- A telescopic strut on a leg brace is set to length by turning its tube on a screw. This part then locks the setting, by hand and without tools.
- It goes on the tube's nose. From the tube's shoulder a plain neck, 8.3 mm across, runs for 2.5 mm. Measured from the neck's end, the nose has an M9 × 0.5 thread for 4.5 mm. Fingers follow, slit right back to the neck and 7.4 mm across, which taper at 20° to the axis from 7.3 mm along to 9 mm, where they are 6.1 mm across.
- The fingers close on a smooth 5 mm rod that runs on through this part.
- The screw carries the strut's load. The lock only has to stop tube and rod from turning on each other.
- The tube is 10 mm across. With the strut at its shortest, a barrel comes within 10.8 mm of the neck's end.
- Sweaty hands, rain, dust.
- 4,000 are needed a year.

Only 10.8 mm is free between the neck's end, where the locked collar starts, and the barrel, so the collar is 10 mm long and thread and cone share that length.

It is tapped M9 × 0.5 for 6 mm, which takes the whole 4.5 mm of the nose's thread. From 7 mm deep a cone at the fingers' own 20° narrows from 7.6 mm to the 5.6 mm end bore, which leaves 0.3 mm round the rod. One turn moves the cone 0.5 mm and closes the fingers by 0.5 × tan 20° = 0.18 mm a side, so a turn is enough to lock or free the rod.

The outside is 11 mm, which leaves 1 mm outside the thread and stands 0.5 mm proud of the tube, so fingers find it. It is knurled for wet hands.

Knurl, bore, cone and thread all come off one lathe set-up from stainless 303 bar, which cuts freely. The collar is passivated against sweat.

CAD program (build123d, mm):

```python
"""Lock collar."""

import math
from build123d import *

EDGE = 0.3  # chamfer on turned edges
FINE_M, FINE_PITCH, FINE_TAP, FINE_DRILL = 9, 0.5, 6, 7  # the thread that fits the tube's nose: diameter, pitch, tapped depth, drilled depth
COLLAR_D, COLLAR_L = 11, 10
COLLAR_BORE, COLLAR_CONE = 5.6, (7.6, FINE_DRILL, 20)  # its cone shuts the collet: diameter, at this depth, half angle
UP = (Align.CENTER, Align.CENTER, Align.MIN)


def tan(degrees):
    return math.tan(math.radians(degrees))


def shank(d, z0, z1, mode=Mode.ADD):
    with Locations((0, 0, min(z0, z1))):
        Cylinder(d / 2, abs(z1 - z0), align=UP, mode=mode)


def bore(d, z0, z1):
    shank(d, z0, z1, Mode.SUBTRACT)


def fine_thread(z):
    """Drilled and tapped upward from z."""
    bore(FINE_M, z, z + FINE_TAP)
    bore(FINE_M - FINE_PITCH, z, z + FINE_DRILL)


def collet_d(z):
    """The cone between collar and collet, so far into the collar."""
    d, depth, angle = COLLAR_CONE
    return d - 2 * (z - depth) * tan(angle)


def collet_z(d):
    return (collet_d(0) - d) / 2 / tan(COLLAR_CONE[2])


def ring(d, hole, length):
    with BuildPart() as part:
        shank(d, 0, length)
        chamfer(part.edges().filter_by(GeomType.CIRCLE), EDGE)
        bore(hole, 0, length)
    return part.part


d, depth, _ = COLLAR_CONE
with BuildPart() as collar:
    add(ring(COLLAR_D, COLLAR_BORE, COLLAR_L))  # knurled, drawn smooth
    fine_thread(0)
    with Locations((0, 0, depth)):
        Cone(d / 2, COLLAR_BORE / 2, collet_z(COLLAR_BORE) - depth, align=UP, mode=Mode.SUBTRACT)

result = collar.part
```
